- Carries two air grippers, 90° apart, on a robot flange plate at 45° to both, and leads air to them. 150 a year.
- Each seat, from the gripper's axis (98.5 mm from the seats' common corner, x pointing away from it): M4 screws at (3.1, ±49.5), (41.3, ±27.5), (-44.4, ±7.5), reaching 10 mm in; 5 mm dowels at (47.5, 10), (-32.4, 36.1); air ports at (-38, -18), open to ⌀12 inside its O-ring, and (-40, 19), open to ⌀8 inside its own; breather at (-30.3, -34.5).
- Flange plate: ⌀136, 123 mm from the corner; spigot ⌀103.85 x 3, dished ⌀98 to 13 mm from its end; four M8 screws on ⌀118, reaching 15.5 mm in; one 6 mm dowel on that circle.
- Air plate ⌀62 x 12, flush in one side, 49 mm from both seats; four M4 screws on ⌀49, reaching 8 mm in. From its axis, x and y pointing away from the corner along the two seats, it has air openings of ⌀8 at (11.5, 0), (0, 11.5) and of ⌀12 at (3.5, -13), (-13, 3.5), each inside an O-ring.
- Each gripper breathes 18.5 cm³ a stroke: under 50 mbar change, no coolant drawn in.
- 85 N m at the flange. Low mass matters.

The piece has to be a bracket, an air manifold and a dry breathing room. At 150 a year it is milled from a wedge sawn from 6061-T6 flat bar, 136 mm wide like the flange plate.

Pockets from the back and under both seats, 0.64 l, join with the flange plate's dish, 0.07 l, into one 0.7 l room: 18.5 / 700 x 1,013 = 27 mbar a stroke. They also take out much of the weight. An O-ring groove surrounds each seat's pocket. The corner is cut off by 29 mm along each seat, and a 30 mm recess there shelters an M12 membrane vent.

Drillings of 4.5 mm, square to the seats, meet 7 mm bores from the air plate's pocket. All start in faces that a neighbour covers, so none needs a plug. One dowel hole in each seat is lengthened by 1 mm toward the other, so the pair locates without binding. The ends are arcs of 118.5 mm about the flange axis, which trims the corners that swing as the wrist turns.

CAD program (CadQuery, mm):

```python
"""Adapter: z is the flange's axis and runs toward the flange plate; the origin is the corner in which the two seats would meet.

Places on a seat are from its gripper's axis, x pointing away from the corner and y to the left of x for one who looks at the seat.
"""

from math import atan2, cos, degrees, radians, sin, sqrt
import cadquery as cq

ROOT2 = sqrt(2)
PITCH = {2.5: 0.45, 3: 0.5, 4: 0.7, 5: 0.8, 6: 1, 8: 1.25}
GLAND = 1.15
GLAND_ROOM, GROOVE_W = 4, 2  # a round seat for an O-ring of 1.5 mm cord is this much wider than the ring's bore, and a groove so wide
DOWEL_GRIP = 0.02
DOWEL_PLAY = 0.02
LEAD_IN = 0.4
ADAPTER_W = 136
CORNER = 29  # cut off each seat
CORNER_Z = CORNER / ROOT2
BACK = 123
END_R = 118.5
ADAPTER_EDGE = 1
SEAT_OFFSET = 98.5  # corner to each gripper's axis
RECESS_D, RECESS_DEPTH, RECESS_EDGE = 30, 30, 2
LIGHT_D, LIGHT_AT = 22, (48, 51)  # four lightening bores along the flange's axis
LIGHT_END = 98
HOLLOW_D, HOLLOW_FLOOR = 104, 98
BASIN_D, BASIN_Y, BASIN_FLOOR = 95, 4, 83  # deeper, clear of the air plate's threads
SUMP_L, SUMP_W, SUMP_Y, SUMP_FLOOR = 50, 23, 37, 33  # deeper still, beyond the air drillings
WELL_D, WELL_X, WELL_DEPTH, WELL_RING = 71, 6, 26, 73  # pocket under each gripper, and the O-ring round it
SHAFT_D, SHAFT_X, SHAFT_DEPTH = 60, 1, 41  # its deeper part, open to the hollow
VENT_D = 12
VENT_PITCH = 1.5
VENT_THREAD, VENT_CORE, VENT_BORE = 8.5, 11.5, 5
DUCT_D, CROSS_D, CROSS_PAST = 4.5, 7, 2  # air drillings from the seats, and from the air plate to just past them
NEAR_DUCT_R, BREATHER_DUCT_L = 42, 52
DOWEL_SLOT = 1  # the dowel hole at (47.5, 10) in each seat is lengthened by so much on the line to the other
ISO_PIN = 6
TIE_R = 59
TIE_THREAD = 17.5
TIE_ANGLES = (45, 135, 225, 315)
CLOCK_PIN_L = 16
AIR_AT = 49  # from each seat
AIR_D = 62
AIR_GAP = 0.5
AIR_T = 12
AIR_SCREW_CIRCLE = 49
AIR_SCREW_THREAD = 9.2
FITTING_R = 11.5
NEAR_CROSS_AT = (6, -13.5)
ARMS = (0, 120, 240)
FLANKS = LABEL_SIDE, PORT_SIDE, SENSOR_SIDE = (60, 180, 300)
PORT_ACROSS = 16
PASSAGE_AT = (41.5, 19)
ROOF_HOLE_R = 33.5
BREATHER_AT = (45, -9)
FACE_B_AT = (40, -19)
FACE_A_AT = (38, 18)
INLET_AT = (34, 16)
MOUNT_R, MOUNT_ACROSS = 44.4, (22, 7.5, 22)  # two M4 screws on each of the gripper's three flanks, driven through it from the jaws' side
MOUNT_THREAD = 11.5
DOWEL_D = 5
DOWEL_IN = 7
DOWEL_AT = (47.5, 10)


def turned(place, angle):
    """A place (along, across) on the arm or flank at that angle, as x and y."""
    a = radians(angle)
    return (place[0] * cos(a) - place[1] * sin(a), place[0] * sin(a) + place[1] * cos(a))


def both(place):
    return [place, (place[0], -place[1])]


def thrice(places, angles=ARMS):
    return [turned(place, angle) for angle in angles for place in places]


def corners(x, y):
    return [(x, y), (-x, y), (-x, -y), (x, -y)]


def level(z, down=False):
    return cq.Plane((0, 0, z), (1, 0, 0), (0, 0, -1 if down else 1))


MOUNT_HOLES = [turned(place, angle) for angle, across in zip(FLANKS, MOUNT_ACROSS) for place in both((MOUNT_R, across))]
LIGHT_HOLES = corners(*LIGHT_AT)
LONG_DOWEL, ROUND_DOWEL = thrice([DOWEL_AT], ARMS[:2])
DOWEL_LINE = degrees(atan2(ROUND_DOWEL[1] - LONG_DOWEL[1], ROUND_DOWEL[0] - LONG_DOWEL[0]))
FACE_A, FACE_B = thrice([FACE_A_AT, FACE_B_AT], [PORT_SIDE])
BREATHER = turned(BREATHER_AT, ARMS[2])
TIE_HOLES = thrice([(TIE_R, 0)], TIE_ANGLES)
CLOCK_HOLE = (0, TIE_R)
AIR_HOLES = thrice([(AIR_SCREW_CIRCLE / 2, 0)], TIE_ANGLES)
FITTING_HOLES = thrice([(FITTING_R, 0)], (0, 90, 180, 270))
SEATS = [cq.Plane((side * SEAT_OFFSET / ROOT2, 0, SEAT_OFFSET / ROOT2), (side, 0, 1), (side, 0, -1)) for side in (1, -1)]
AIR_FACE, AIR_FLOOR = [cq.Plane((0, depth - ADAPTER_W / 2, AIR_AT * ROOT2), (1, 0, 1), (0, -1, 0)) for depth in (0, AIR_T)]
VENT_PORT = level(CORNER_Z + RECESS_DEPTH, down=True)
CROSS_HOLES = [*FITTING_HOLES[:2], NEAR_CROSS_AT[::-1], NEAR_CROSS_AT]
CROSS_DEPTHS = [ADAPTER_W / 2 + y + CROSS_PAST for y in (FACE_A_AT[1], PASSAGE_AT[1], -FACE_A_AT[1], -PASSAGE_AT[1])]
DUCTS = [
    [((AIR_AT + FITTING_R - SEAT_OFFSET, far[1]), AIR_AT), ((-NEAR_DUCT_R, near[1]), AIR_AT + NEAR_CROSS_AT[1]), (BREATHER, BREATHER_DUCT_L)]
    for far, near in ((FACE_A, FACE_B), (FACE_B, FACE_A))
]


def core_depth(d, thread):
    return round(thread + 2 * PITCH[d], 1)


def hole(plane, places, d, depth):
    return cq.Workplane(plane).pushPoints(places).circle(d / 2).extrude(-depth)


def cone(plane, places, d, down_to):
    """A 90 degree countersink or lead-in."""
    tool = cq.Solid.makeCone(d / 2, down_to / 2, (d - down_to) / 2, cq.Vector(0, 0, 0), cq.Vector(0, 0, -1))
    return cq.Workplane(plane).pushPoints(places).eachpoint(lambda at: tool.moved(at), True)


def tapped(plane, places, d, thread):
    return hole(plane, places, d, thread).union(hole(plane, places, d - PITCH[d], core_depth(d, thread)))


def lead_in(plane, places, d, size=LEAD_IN):
    return cone(plane, places, d + 2 * size, d - size)


# The adapter from the side: x runs from seat to seat, y along the flange's axis
adapter = (
    cq.Workplane("XZ")
    .polyline([(CORNER_Z, CORNER_Z), (BACK, BACK), (-BACK, BACK), (-CORNER_Z, CORNER_Z)])
    .close()
    .extrude(ADAPTER_W / 2, both=True)
    .faces("<Y or >Y")
    .edges()
    .chamfer(ADAPTER_EDGE)
)
envelope = (
    cq.Workplane("XZ")
    .polyline([(0, 0), (END_R, 0), (END_R, BACK - ADAPTER_EDGE), (END_R - ADAPTER_EDGE, BACK), (0, BACK)])
    .close()
    .revolve(360, (0, 0, 0), (0, 1, 0))
)
adapter = (
    adapter.intersect(envelope)
    .cut(hole(level(CORNER_Z, down=True), [(0, 0)], RECESS_D, RECESS_DEPTH))
    .cut(lead_in(level(CORNER_Z, down=True), [(0, 0)], RECESS_D, RECESS_EDGE))
    .cut(hole(level(0, down=True), LIGHT_HOLES, LIGHT_D, LIGHT_END))
    .cut(tapped(level(BACK), TIE_HOLES, 8, TIE_THREAD))
    .cut(hole(level(BACK), [CLOCK_HOLE], ISO_PIN - DOWEL_GRIP, CLOCK_PIN_L / 2))
)

# The breathing room and its vent
sump = cq.Workplane("XY", origin=(0, SUMP_Y, SUMP_FLOOR)).slot2D(SUMP_L, SUMP_W).extrude(BACK)
adapter = (
    adapter.cut(hole(level(BACK), [(0, 0)], HOLLOW_D, BACK - HOLLOW_FLOOR))
    .cut(hole(level(BACK), [(0, 0)], HOLLOW_D + GLAND_ROOM, GLAND))
    .cut(lead_in(level(BACK - GLAND), [(0, 0)], HOLLOW_D))
    .cut(hole(level(BACK), [(0, BASIN_Y)], BASIN_D, BACK - BASIN_FLOOR))
    .cut(sump)
    .cut(hole(VENT_PORT, [(0, 0)], VENT_D, VENT_THREAD))
    .cut(hole(VENT_PORT, [(0, 0)], VENT_D - VENT_PITCH, VENT_CORE))
    .cut(hole(VENT_PORT, [(0, 0)], VENT_BORE, BACK))
)

# The seats
for seat, ducts in zip(SEATS, DUCTS):
    groove = cq.Workplane(seat).center(WELL_X, 0).circle(WELL_RING / 2 + GROOVE_W).circle(WELL_RING / 2).extrude(-GLAND)
    dowel_slot = (
        cq.Workplane(seat)
        .pushPoints([LONG_DOWEL])
        .slot2D(DOWEL_SLOT + DOWEL_D + DOWEL_PLAY, DOWEL_D + DOWEL_PLAY, DOWEL_LINE)
        .extrude(-DOWEL_IN)
    )
    adapter = (
        adapter.cut(hole(seat, [(WELL_X, 0)], WELL_D, WELL_DEPTH))
        .cut(hole(seat, [(SHAFT_X, 0)], SHAFT_D, SHAFT_DEPTH))
        .cut(groove)
        .cut(hole(seat, [ROUND_DOWEL], DOWEL_D + DOWEL_PLAY, DOWEL_IN))
        .cut(dowel_slot)
        .cut(lead_in(seat, [ROUND_DOWEL], DOWEL_D))
        .cut(cone(seat, [LONG_DOWEL], DOWEL_D + DOWEL_SLOT + LEAD_IN, DOWEL_D - LEAD_IN))
        .cut(tapped(seat, MOUNT_HOLES, 4, MOUNT_THREAD))
    )
    for place, depth in ducts:
        adapter = adapter.cut(hole(seat, [place], DUCT_D, depth))

adapter = (
    adapter.cut(hole(AIR_FACE, [(0, 0)], AIR_D + 2 * AIR_GAP, AIR_T))
    .cut(lead_in(AIR_FACE, [(0, 0)], AIR_D + 2 * AIR_GAP))
    .cut(tapped(AIR_FLOOR, AIR_HOLES, 4, AIR_SCREW_THREAD))
)
for place, depth in zip(CROSS_HOLES, CROSS_DEPTHS):
    adapter = adapter.cut(hole(AIR_FACE, [place], CROSS_D, depth))

result = adapter
```
